A wire feeder is welded up on this base and bolted to a cart's deck. Positions are in mm from the middle of the feeder's front, x right and y back.

- Two upright sides, with outer faces at x ±98, are welded on up to y 410.
- A spool post stands at x −56 to −50, y 349 to 409. A socket bracket stands at x −166 to −102, y 127 to 130.
- The deck takes M8 bolts at (−152, −30), (42, −30), (−152, 464) and (92, 464). They are tightened from above.
- The wire drive is held by four M4 countersunk screws from below, at x 14 and 30, y 80 and 150. The underside lies flat on the deck.
- The deck ends at x 116; a soft grommet starts at y 476, and its rim stands 3 mm high on the deck.
- The feeder weighs about 25 kg with wire; bumps of 2 g.
- 200 a year.

The base is meant to lie flat on the deck, which carries its weight. How it bears the pull of the spool post in a sideways bump is not worked out. The drive's screws set its thickness. An M4 countersunk head needs a cone 2.2 mm deep, which would break through 2 mm sheet; 3 mm takes it flush.

The outline follows the bolts. All four stand clear of the upright sides, so a socket reaches them from above. A margin of 16 mm round them at the front and sides gives a rectangle of 276 x 520 mm with 10 mm corners, 8 mm short of the deck's edge. With the same margin at the rear, the edge would run 4 mm into the grommet's rim, which is as thick as the sheet, and the base couldn't lie flat there. So the rear edge lies 6 mm further forward, at y 474. That clears the rim by 2 mm and leaves 10 mm behind the middles of the rear bolts, whose heads need 7.5 mm.

DC01 welds easily to the sheets that stand on it. The blank is cut by laser and countersunk, with no bends. The bolt holes are 10 mm for M8, which takes up what the welding pulls out of place. The outer edge is broken, since hands meet it.

The part in OpenSCAD (millimetres):

```openscad
// Feeder base.

$fn = 96;

FEEDER_BASE_T = 3;
FEEDER_BASE = [-168, -46, 108, 474];  // the rear edge stops 2 short of the grommet's rim
FEEDER_BOLTS = [[-152, -30], [42, -30], [-152, 464], [92, 464]];
WIRE_X = 60;
DRIVE_SCREWS = [80, 150];
CLEAR = [[2, 2.4], [2.5, 2.9], [3, 3.4], [4, 4.5], [5, 5.5], [6, 6.6], [8, 9], [10, 11]];
CORNER_R = 10;
eps = 0.01;


// A plate outline between two opposite corners, rounded by r.
module outline(box, r) {
    translate([box[0] + r, box[1] + r])
        offset(r = r)
            square([box[2] - box[0] - 2 * r, box[3] - box[1] - 2 * r]);
}

// A hole down from z = 0.
module through(d, depth) {
    translate([0, 0, -depth - eps])
        cylinder(d = d, h = depth + 2 * eps);
}

// A hole down from z = 0 for a countersunk screw of size m.
module countersunk(m, depth) {
    d = 2.24 * m;
    clear = lookup(m, CLEAR);
    rotate_extrude()
        polygon([
            [0, -depth - eps],
            [clear / 2, -depth - eps],
            [clear / 2, -(d - clear) / 2],
            [(d + 1) / 2, 0.5],
            [0, 0.5]
        ]);
}

module drive_screws(z = 0) {
    for (x = [30, 46], y = DRIVE_SCREWS)
        translate([WIRE_X - x, y, z])
            rotate([180, 0, 0])
                children();
}


difference() {
    translate([0, 0, -FEEDER_BASE_T])
        linear_extrude(FEEDER_BASE_T)
            outline(FEEDER_BASE, CORNER_R);

    for (p = FEEDER_BOLTS)
        translate(p)
            through(lookup(8, CLEAR) + 1, FEEDER_BASE_T);

    drive_screws(-FEEDER_BASE_T)
        countersunk(4, FEEDER_BASE_T);
}
```
